The robot's arm swings about an upright shoulder shaft. Two links, one above the other with their middles 66 mm apart, join the shaft to the arm; this is the upper one, and it also brings in the drive.

Distances are from the shaft's axis along the arm. The shaft is 17 mm in diameter with a 36 mm head that rests on top of the link, and four M3 screws pass down through the head on a 27 mm circle. The arm begins with a block 40 mm wide, from 72 to 102 mm, with M4 threads in its top at 79 and 95 mm, 13 mm either side. A cable holder stands on the link, with M3 screws on the centre line at 48 and 87 mm.

The drive peaks at 8.5 N m. Arm and cube bend the joint with 12 N m. Two a year.

With the links 66 mm apart, the 12 N m of bending becomes a pull of 12 / 0.066 = 180 N along this one. A flat plate takes that easily, so it is laser-cut from 6061, and its holes are then drilled. The shaft's hole is bored to size after that, as a drill alone would leave it some 0.1 mm too wide.

The threads decide the thickness. Six M3 threads are tapped straight through, and 6 mm gives them twice their diameter. Four of them carry the drive: 8.5 N m on a 13.5 mm radius is 157 N a screw.

The plate is 44 mm wide and ends in a 22 mm radius round the shaft, so the 36 mm head lies fully on metal. It runs out to 102 mm, level with the end of the arm's block, where four 4.5 mm holes take the M4 screws. The shaft's hole is 17.02 mm, a close sliding fit, so that the arm does not rock.

The model, in CadQuery:

```python
"""Upper clevis."""

import math
import cadquery as cq

CLEAR = {2: 2.4, 2.5: 2.9, 3: 3.4, 4: 4.5, 5: 5.5, 6: 6.6, 8: 9}  # ISO 273 medium
SHAFT_D = 17
SHAFT_PCD = 27
CLEVIS_T = 6
CLEVIS_R = 22
ROOT_R = (72, 102)
ROOT_SCREWS = [(r, y) for r in (79, 95) for y in (-13, 13)]
HOLDER_SCREWS = (48, 87)


def polar(r, angle):
    return r * math.cos(math.radians(angle)), r * math.sin(math.radians(angle))


def circle_of(pcd, count, start=0):
    return [polar(pcd / 2, start + 360 * k / count) for k in range(count)]


def along(places, start):
    return [(place - start, 0) for place in places]


SHAFT_HOLES = circle_of(SHAFT_PCD, 4, 45)


def clevis_plate():
    return (
        cq.Workplane("XY")
        .moveTo(0, CLEVIS_R)
        .lineTo(ROOT_R[1], CLEVIS_R)
        .lineTo(ROOT_R[1], -CLEVIS_R)
        .lineTo(0, -CLEVIS_R)
        .threePointArc((-CLEVIS_R, 0), (0, CLEVIS_R))
        .close()
        .extrude(CLEVIS_T)
        .cut(cq.Workplane("XY").circle((SHAFT_D + 0.02) / 2).extrude(CLEVIS_T))
        .cut(cq.Workplane("XY").pushPoints(ROOT_SCREWS).circle(CLEAR[4] / 2).extrude(CLEVIS_T))
    )


result = clevis_plate().cut(
    cq.Workplane("XY")
    .pushPoints(SHAFT_HOLES + along(HOLDER_SCREWS, 0))
    .circle(3 / 2)
    .extrude(CLEVIS_T)
)
```
